Each of a drone's two landing legs must come off by hand, and this part is the fixed half of the joint. Measured along the leg from the lower face of the cast mount, the mount has a bore of 25.3 mm, 22.5 mm deep; the leg's plug is 17.9 mm in diameter and reaches 16 mm into that bore, its 25 mm collar stops 17 mm below the face, and a slot in the plug's end straddles a 4 mm cross pin 5 mm above the face. A hand nut with an M27 x 1.5 thread pulls the collar up. A hard landing puts 265 N on the skid, 109 mm to the side of the joint; 100 are needed a year, for outdoor use.

The landing gives 265 x 0.109 = 29 N m. I turn the socket from 6061-T6 bar, because thread, bore and glue seat must share one axis.

The upper 22 mm is a 25 mm spigot, which leaves 0.15 mm all round for adhesive in the mount. A 30 mm collar, 2 mm thick, stops it at the mount's face. Below follow a relief of 24.6 mm and 12 mm of M27 x 1.5 thread, which ends where the plug's collar seats.

The bore is 18 mm right through, 0.1 over the plug. The weakest section is the relief, with 24.6 outside and 18 inside: 29,000 / 1,042 = 28 MPa, low for this alloy.

The pin hole is reamed to 3.98 mm through both walls in a jig, so the pin is tight and sets the leg's direction. Anodising protects the outside.

The model, in FreeCAD:

```python
"""Leg socket. Heights run up the leg from the skid's axis; the mount's lower face is at 258."""

import FreeCAD as App
import Part
from FreeCAD import Vector

LEG_THREAD = 27
LEG_BORE = 18
LEG_SPIGOT = 25
SOCKET_SPAN, BARREL_SPAN, BARREL_D, LEG_PIN, LEG_PIN_HOLE = (241, 280), (258, 293), 32, 263, 3.98
UP = Vector(0, 0, 1)
AFT = Vector(0, 1, 0)


def turned(profile):
    """Revolves a profile of (diameter, height) points."""
    points = [Vector(d / 2, 0, z) for d, z in profile]
    face = Part.Face(Part.makePolygon([*points, points[0]]))
    return face.revolve(Vector(0, 0, 0), UP, 360)


LEG_THREAD_END = BARREL_SPAN[0] - 5
SOCKET_BELOW = [(LEG_THREAD - 2, SOCKET_SPAN[0]), (LEG_THREAD, SOCKET_SPAN[0] + 1), (LEG_THREAD, LEG_THREAD_END), (LEG_THREAD - 2.4, LEG_THREAD_END),
                (LEG_THREAD - 2.4, BARREL_SPAN[0] - 2), (BARREL_D - 2, BARREL_SPAN[0] - 2)]
SOCKET_ABOVE = [(BARREL_D - 2, BARREL_SPAN[0]), (LEG_SPIGOT, BARREL_SPAN[0]), (LEG_SPIGOT, SOCKET_SPAN[1] - 0.6), (LEG_SPIGOT - 1.2, SOCKET_SPAN[1])]

socket = turned([(LEG_BORE, SOCKET_SPAN[0]), *SOCKET_BELOW, *SOCKET_ABOVE, (LEG_BORE, SOCKET_SPAN[1])])
socket = socket.cut(Part.makeCylinder(LEG_PIN_HOLE / 2, BARREL_D, Vector(0, -BARREL_D / 2, LEG_PIN), AFT))

result = socket
Part.show(result)
```
